Users release a cable plug by pulling this part straight back with one finger. A steel slider passes the pull on to the latch.

Datum: x forward from the plug's shoulder, y from centre, z up from its underside (mm).

- Slider lugs, 0.3 thick, all ending at x −28.2, each with a 1.4 wide slot centred on x −26.6:
  - two upright, y ±8.25, z 6.8–10.2, slots 1.8 long
  - two flat, z 11.05, y 2–7 on each side, slots 3.4 long
- The slider's bridge ends at x −23.
- Cable sleeve below: top z 10.1; 13.6 wide to x −30.5, then widening to 15.
- Neighbouring plugs at 19 pitch.
- Height limit z 11.9.
- Pull 50 N, also slightly sideways.
- 0–70 °C, handled often; 100,000 a year.

The tab has to flex with the cable yet pull the slider without slack. TPU moulded over the lugs does both, and it flows through the slots, so the joint does not depend on adhesion. The four slots hold 12.9 mm² of TPU, sheared on two faces: 50/25.8 = 1.9 MPa.

The root is 18.6 mm wide, which leaves 0.4 mm between neighbours. Tapered cheeks enclose the upright lugs. They stand about 0.5 mm from the sleeve, so a sideways pull bears on the sleeve and spares the slider.

The strap is 10 mm wide and 1.7 mm thick, between the sleeve and the height limit. At 50 N it sees about 3 MPa.

The finger loop is a teardrop with a 15 mm wide opening. Its rim lies flush with the strap, at z = 11.9. Raised by 1 mm, it would give a taller edge to pull on, but miss the height limit by that 1 mm. The rim is 1.8 mm wide instead, which makes the loop 18.6 mm wide outside, as wide as the root. Its two sides carry about 9 MPa; 1.4 mm wide, they would carry about 11 MPa.

CAD program (CadQuery, mm):

```python
"""Pull tab."""

import math
import cadquery as cq

HEIGHT = 8.5
BLOCK_TOP = 11.8
DRAFT = 1
SHEET = 0.3
ARM_Y = 8.85  # y is the middle of the sheet
BRIDGE_Z = BLOCK_TOP - SHEET / 2
LUG_Z, LUG_STEP, LUG_STEP_X, TOP_LUG_Y = (6.8, 10.2), 0.6, -24.6, (2, 7)  # each lug steps in behind the bridge
LUG_END, LUG_SLOT, LUG_SLOT_X, LUG_RIM = -28.2, 1.4, -26.6, 0.8  # the tab is moulded through a slot in each lug
SIDE_SLOT, TOP_SLOT = [high - low - 2 * LUG_RIM for low, high in (LUG_Z, TOP_LUG_Y)]
TAB_FRONT, TAB_ROOT_END, TAB_NECK, TAB_WIDTH, STRAP_WIDTH = -25, -29.2, -33.5, 18.6, 10
TAB_TOP, TAB_UNDER, TAB_EDGE = HEIGHT + 3.4, LUG_Z[1], 0.5  # QSFP-DD: 3.4 over the module at most
CHEEK_Z, CHEEK_Y, CHEEK_TAPER = 6, 7.1, 0.4  # pulled sideways, a cheek bears on the sleeve and spares the slider
LOOP_X, LOOP_R, EYE_X, EYE_R, RIM = -75.5, 9.3, -64, 6, 1.8
FIELD_X, FIELD_SIZE = -45, (20, 6, 0.1)


def lean(height):
    return height * math.tan(math.radians(DRAFT))


def make_lugs():
    """The slider's side and top lugs, as far as the tab holds them."""
    length, middle = LUG_STEP_X - LUG_END, (LUG_STEP_X + LUG_END) / 2
    side_z, top_y = sum(LUG_Z) / 2, sum(TOP_LUG_Y) / 2
    side_lug = (
        cq.Workplane("XZ", origin=(0, ARM_Y - LUG_STEP, 0))
        .moveTo(middle, side_z)
        .rect(length, LUG_Z[1] - LUG_Z[0])
        .moveTo(LUG_SLOT_X, side_z)
        .slot2D(SIDE_SLOT, LUG_SLOT, 90)
        .extrude(SHEET / 2, both=True)
    )
    top_lug = (
        cq.Workplane("XY", origin=(0, 0, BRIDGE_Z - LUG_STEP))
        .moveTo(middle, top_y)
        .rect(length, TOP_LUG_Y[1] - TOP_LUG_Y[0])
        .moveTo(LUG_SLOT_X, top_y)
        .slot2D(TOP_SLOT, LUG_SLOT, 90)
        .extrude(SHEET / 2, both=True)
    )
    return side_lug.union(top_lug).mirror("XZ", union=True)


def teardrop(inset):
    """The loop's outline: a large and a small round and their tangents."""
    angle = math.acos((LOOP_R - EYE_R) / (EYE_X - LOOP_X))
    large, small = [(x + (r - inset) * math.cos(angle), (r - inset) * math.sin(angle)) for x, r in ((LOOP_X, LOOP_R), (EYE_X, EYE_R))]
    return (
        cq.Workplane("XY", origin=(0, 0, TAB_UNDER))
        .moveTo(*large)
        .threePointArc((LOOP_X - LOOP_R + inset, 0), (large[0], -large[1]))
        .lineTo(small[0], -small[1])
        .threePointArc((EYE_X + EYE_R - inset, 0), small)
        .close()
    )


def tab_body():
    """The tab's outside."""
    thick, root = TAB_TOP - TAB_UNDER, TAB_FRONT - TAB_ROOT_END
    half = [(TAB_FRONT, TAB_WIDTH / 2), (TAB_ROOT_END, TAB_WIDTH / 2), (TAB_NECK, STRAP_WIDTH / 2), (EYE_X, STRAP_WIDTH / 2)]

    # Root and strap
    tab = (
        cq.Workplane("XY", origin=(0, 0, TAB_UNDER))
        .polyline([*half, *[(x, -y) for x, y in half[::-1]]])
        .close()
        .extrude(thick)
    )

    # Finger loop, flush with the strap, whose sides run into loop and root in rounds
    tab = (
        tab.union(teardrop(0).extrude(thick))
        .edges("|Z")
        .filter(lambda e: abs(abs(e.Center().y) - STRAP_WIDTH / 2) < 0.01)
        .fillet(4)
        .cut(teardrop(RIM).extrude(thick))
        .faces(">Z")
        .edges("not |Y")
        .fillet(TAB_EDGE)
    )

    # Tapered cheeks round the slider's side lugs
    width, drop = TAB_WIDTH / 2 - CHEEK_Y, TAB_UNDER - CHEEK_Z
    for side in (1, -1):
        cheek = (
            cq.Workplane("XY", origin=(TAB_FRONT - root / 2, side * (CHEEK_Y + TAB_WIDTH / 2) / 2, CHEEK_Z))
            .rect(root - 2 * CHEEK_TAPER, width - 2 * lean(drop))
            .workplane(offset=drop)
            .rect(root, width)
            .loft(ruled=True)
        )
        tab = tab.union(cheek)
    tab = tab.faces("<Z").edges().fillet(TAB_EDGE)

    field = (
        cq.Workplane("XY", origin=(FIELD_X, 0, TAB_TOP))
        .rect(*FIELD_SIZE[:2])
        .extrude(-FIELD_SIZE[2])
        .edges("|Z")
        .fillet(TAB_EDGE)
    )
    return tab.cut(field)


# The origin is at the front edge of the tab's underside
result = tab_body().cut(make_lugs()).translate((-TAB_FRONT, 0, -TAB_UNDER))
```
